- Toothed-belt pulley that turns a hollow steel shaft in a robot's forearm.
- Datum: the rear face of the shaft's ball bearing, z = 0.
- Shaft: 44.96 mm across, with a 6 × 4 mm key standing 1.5 mm proud, from z = 2 to 18. A circlip on the shaft begins at z = 20.
- Bearing: only its inner ring turns with the shaft; that ring is 52 mm across.
- Belt: HTD 5M, 15 mm wide, 120 teeth, with its middle at z = 11.5. The motor's pulley has 40 teeth and flanges, and the ratio must be 1 to 1.
- 10 N m at peak, up to 4,330 rpm, in both directions.
- Enclosed and dry; it warms by up to 40 K.
- 1,000 a year.

An equal ratio fixes 40 teeth, so the outside is 62.5 mm. The bore is already 45 mm, which leaves a thin ring: 6.6 mm from bore to groove floor, and 5 mm over the keyway.

C45 is used because it expands with the steel shaft. An aluminium ring would open by a further 0.02 mm in 40 K, on a fit that has only 0.04 mm of play. The blank is turned, the grooves are milled and the keyway is broached.

The toothed part is 17 mm wide, 1 mm more than the belt on each side. It needs no flanges, as the motor's pulley guides the belt. A 3 mm hub, 51 mm across, touches only the bearing's inner ring and holds the teeth clear of the outer one. Hub and teeth together fill the 20 mm up to the circlip.

At peak the belt pulls 10/0.0318 = 314 N.

CAD program (FreeCAD, mm):

```python
"""Roll pulley."""

import math
import FreeCAD as App
import Part
from FreeCAD import Vector


def polar(radius, angle, centre=(0, 0)):
    return centre[0] + radius * math.cos(math.radians(angle)), centre[1] + radius * math.sin(math.radians(angle))


LEAD_IN = 0.5  # chamfer of bores, spigots and shaft ends
TUBE_D = 45
TUBE_KEY_W, TUBE_KEY_IN_HUB = 6, 1.6  # low form, and smaller than a solid shaft's, to spare the hollow shaft's wall; 30 MPa on this pulley's keyway at peak torque
PULLEY_Z = 40
PULLEY_W = 17
PULLEY_D, GROOVE_R, GROOVE_DEPTH, GROOVE_TIP_R, GROOVE_FLARE = 62.5, 1.56, 2.16, 0.48, 7
ROLL_PULLEY = [(51, 0), (51, 3), (PULLEY_D, 3), (PULLEY_D, 3 + PULLEY_W), (TUBE_D, 3 + PULLEY_W), (TUBE_D, 0)]


def tangents(rim):
    """The straight stretches of a rim, each from one circle to the next."""
    lines = []
    for (u0, v0, r0), (u1, v1, r1) in zip(rim, rim[1:] + rim[:1]):
        out = math.degrees(math.atan2(v1 - v0, u1 - u0) - math.acos((r0 - r1) / math.hypot(u1 - u0, v1 - v0)))
        lines.append((Vector(*polar(r0, out, (u0, v0)), 0), Vector(*polar(r1, out, (u1, v1)), 0)))
    return lines


def outline(rim):
    lines, edges = tangents(rim), []
    for (start, end), (following, _), (u, v, r) in zip(lines, lines[1:] + lines[:1], rim[1:] + rim[:1]):
        centre = Vector(u, v, 0)
        middle = centre + ((end - centre) + (following - centre)).normalize() * abs(r)
        edges += [Part.LineSegment(start, end).toShape(), Part.Arc(end, middle, following).toShape()]
    return Part.Face(Part.Wire(edges))


def eased(profile, size=LEAD_IN):
    """A turned profile with its square outside corners chamfered."""
    points = [Vector(d / 2, 0, z) for d, z in profile]
    result = []
    for before, corner, after in zip(points[-1:] + points[:-1], points, points[1:] + points[:1]):
        come, go = (corner - before).normalize(), (after - corner).normalize()
        if come.cross(go).y < 0:
            result += [corner - come * size, corner + go * size]
        else:
            result.append(corner)
    return result


def turn(profile):
    points = eased(profile)
    half = Part.Face(Part.makePolygon(points + points[:1]))
    return half.revolve(Vector(0, 0, 0), Vector(0, 0, 1), 360)


def pulley_rim():
    """Round-bottomed grooves whose flanks flare into rounded tips, with a tooth on +x."""
    bottom, tip, flare = PULLEY_D / 2 - GROOVE_DEPTH + GROOVE_R, PULLEY_D / 2 - GROOVE_TIP_R - 0.01, math.sin(math.radians(GROOVE_FLARE))
    aside = GROOVE_FLARE + math.degrees(math.asin((GROOVE_R + GROOVE_TIP_R - bottom * flare) / tip))
    groove = ((tip, -aside, GROOVE_TIP_R), (bottom, 0, -GROOVE_R), (tip, aside, GROOVE_TIP_R))
    return [(*polar(radius, 360 * (k + 0.5) / PULLEY_Z + off), r) for k in range(PULLEY_Z) for radius, off, r in groove]


profile = ROLL_PULLEY

end = max(z for _, z in profile)
pulley = turn(profile)
pulley.rotate(Vector(0, 0, 0), Vector(0, 0, 1), 180 / PULLEY_Z)  # puts the seam in a groove and in the keyway

# The hub is smaller than the groove bottoms, so the toothed prism can run past both ends
toothed = outline(pulley_rim())
toothed.translate(Vector(0, 0, -1))
pulley = pulley.common(toothed.extrude(Vector(0, 0, end + 2)))

# A DIN 6885 keyway on the +x side of the bore
keyway = Part.makeBox(TUBE_D / 2 + TUBE_KEY_IN_HUB, TUBE_KEY_W, end + 2, Vector(0, -TUBE_KEY_W / 2, -1))
pulley = pulley.cut(keyway)

result = pulley
Part.show(result)
```
